Your part is a cross frame in a drone's fuselage, under the rear edge of the wing. It keeps the thin shell in shape, carries the equipment deck and takes load from the wing's rear screws. Heights z are from the ground, x from the centreline, in mm.

The shell's inside is 148 wide at z 152, 139 wide at z 198, and lowest at z 114.4. The wing's centre section lies just above z 198. The deck is 3 thick and 76 wide with its underside at z 146; it comes in from above and can be notched to suit you. An autopilot 46 wide stands on it through your plane, up to z 174, and an antenna lead passes at x -44, z 160. Two 3.5 mm motor leads and cooling air pass under the deck at z 134.

Gussets are bonded to your front face outboard of x 59, from z 162 to 196, and each pulls up with about 40 N. Dry but humid; 100 a year.

A flat frame bonded all round its edge needs only a cut outline, so it is laser-cut from 3 mm plywood and varnished against damp. There is no tool to pay for.

It is a U, open at the top, because the deck and the autopilot come in from above. The deck drops into a slot 70.2 mm wide at z 146. With 3 mm notches in each side, the deck locks over the frame and sets its position. From z 150 up the opening widens to 104 mm, which clears the autopilot and leaves about 7.5 mm round the antenna lead's centre.

That leaves limbs about 22 mm wide at z 162 and 17 at the top, enough to back the gussets over their full height. Below the deck a 50 x 12 mm slot passes air and motor leads. It leaves 6 mm of wood under the deck and about 13 above the belly. The outline stands 0.1 mm off the shell for adhesive.

CAD program (CadQuery, mm):

```python
"""Rear bulkhead."""

import math
import cadquery as cq

GLUE = 0.1  # bond line
SEAM = 0.2  # play of the deck in its slot
PLY = 3
DRAFT = 2  # degrees, each way from a shell's widest line
PARTING = 152  # height of the widest line, where the two shells meet
HULL_WALL = 1.2
HULL = (  # y, half width, belly, back, height of the widest line, fullness below and above (2 is an ellipse)
    (-366, 0, PARTING, PARTING, PARTING, 2.2, 2.1),
    (-355, 19, 132, 170, PARTING, 2.3, 2.1),
    (-330, 36, 121, 188, PARTING, 2.4, 2.2),
    (-290, 52, 115, 209, PARTING, 2.6, 2.3),
    (-225, 68, 112, 229, PARTING, 2.9, 2.6),
    (-150, 77, 110, 242, PARTING, 3, 2.9),
    (-70, 80, 110, 248, PARTING, 3.1, 3.2),
    (100, 80, 110, 250, PARTING, 3.1, 3.3),
    (200, 78, 112, 248, PARTING, 3, 3.2),
    (280, 73, 114, 242, PARTING, 2.9, 3),
    (350, 65, 117, 232, PARTING, 2.8, 2.8),
    (425, 55, 121, 220, PARTING, 2.7, 2.7),
    (495, 46, 124, 210, PARTING, 2.6, 2.6),
    (600, 38, 129, 202, 159, 2.6, 2.6),
    (700, 33, 133, 199, 166, 2.6, 2.6),
    (766, 30, 137, 198, 168, 2.6, 2.6),
)
SILL_Z = 198
FLOOR_Z, FLOOR_W, TONGUE_W, NOTCH = 123, 90, 40, 3  # floor and deck are notched over the bulkheads
DECK_Z = 146
DECK_W = 76
BULKHEADS = (  # y of the front face, top, opening's width, its sill, slot for the floor or the deck
    (-276, 176, TONGUE_W, FLOOR_Z, TONGUE_W),
    (-12, SILL_Z, 118, FLOOR_Z, FLOOR_W - 2 * NOTCH),
    (247, SILL_Z, 104, DECK_Z, DECK_W - 2 * NOTCH),
    (404, 196, DECK_W, DECK_Z, DECK_W - 2 * NOTCH),
)


def sin(angle):
    return math.sin(math.radians(angle))


def cos(angle):
    return math.cos(math.radians(angle))


def steps(first, last, count):
    return [first + (last - first) * k / count for k in range(count + 1)]


def through(rows, at):
    """The row at a place, on smooth curves through the given rows that never overshoot them."""
    k = max([0] + [i for i in range(len(rows) - 1) if rows[i][0] <= at])
    h = rows[k + 1][0] - rows[k][0]
    t = (at - rows[k][0]) / h

    def slope(i, c):
        a, b = ((rows[j + 1][c] - rows[j][c]) / (rows[j + 1][0] - rows[j][0]) for j in (max(i - 1, 0), min(i, len(rows) - 2)))
        return 2 * a * b / (a + b) if a * b > 0 else 0

    return [(1 + 2 * t) * (1 - t) ** 2 * rows[k][c] + t * (1 - t) ** 2 * h * slope(k, c) + t * t * (3 - 2 * t) * rows[k + 1][c] + t * t * (t - 1) * h * slope(k + 1, c) for c in range(1, len(rows[0]))]


def station(rows, y, inset=0.0):
    """Half width, bottom, top, widest line and fullness of a round-nosed body at y, inset from its skin."""
    domed = [(math.sqrt(r[0] - rows[0][0]), *r[1:]) for r in rows]
    row = lambda at: through(domed, math.sqrt(max(at - rows[0][0], 0)))
    near = [(row(y + inset * sin(a)), inset * cos(a)) for a in (steps(-90, 90, 24) if inset else [0])]
    least, most = (min, max) if inset >= 0 else (max, min)
    return (least(r[0] - d for r, d in near), most(r[1] + d for r, d in near), least(r[2] - d for r, d in near), *row(y)[3:])


def arch(half, high, mid, full):
    """Half a section: from the widest line over the top (or under the bottom) and back."""
    lean = min(math.tan(math.radians(DRAFT)) * abs(high) / half, 0.2)
    reach = lambda a: (abs(cos(a)) ** full + abs(sin(a)) ** full) ** (-1 / full)
    points = [cq.Vector(half * reach(a) * cos(a) * (1 - lean * reach(a) * sin(a)), mid + high * reach(a) * sin(a), 0) for a in steps(0, 180, 12)]
    ways = [cq.Vector(-lean * half, way * high, 0) * (math.pi / 12) for way in (1, -1)]
    return cq.Edge.makeSpline(points, tangents=ways, parameters=list(range(13)), scale=False)


def section(rows, y, inset=0.0):
    half, bottom, top, mid, below, above = station(rows, y, inset)
    return cq.Wire.assembleEdges([arch(half, top - mid, mid, above), arch(half, bottom - mid, mid, below)])


def bulkhead(y, top, opening, seat, slot):
    """A U-shaped frame, drawn flat: its y is the height above the ground, and its z runs forward from the rear face."""
    small = min((y, y + PLY), key=lambda at: station(HULL, at)[0])
    upward = (True, False, False)
    frame = (
        cq.Workplane("XY")
        .add(section(HULL, small, HULL_WALL + GLUE))
        .toPending()
        .extrude(PLY)
        .cut(cq.Workplane("XY", origin=(0, top, 0)).box(200, 100, PLY, centered=upward))
        .cut(cq.Workplane("XY", origin=(0, seat, 0)).box(slot + SEAM, 200, PLY, centered=upward))
    )
    if opening > slot:
        frame = frame.cut(
            cq.Workplane("XY", origin=(0, seat + PLY + 1, 0))
            .box(opening, 200, PLY, centered=upward)
            .edges("|Z")
            .fillet(min(12, (opening - slot) / 2 - 1))
        )
    if seat > FLOOR_Z:
        # way for cooling air and the pusher's leads
        frame = frame.cut(cq.Workplane("XY", origin=(0, seat - 12, 0)).slot2D(50, 12).extrude(PLY))
    return frame


result = bulkhead(*BULKHEADS[2])
```
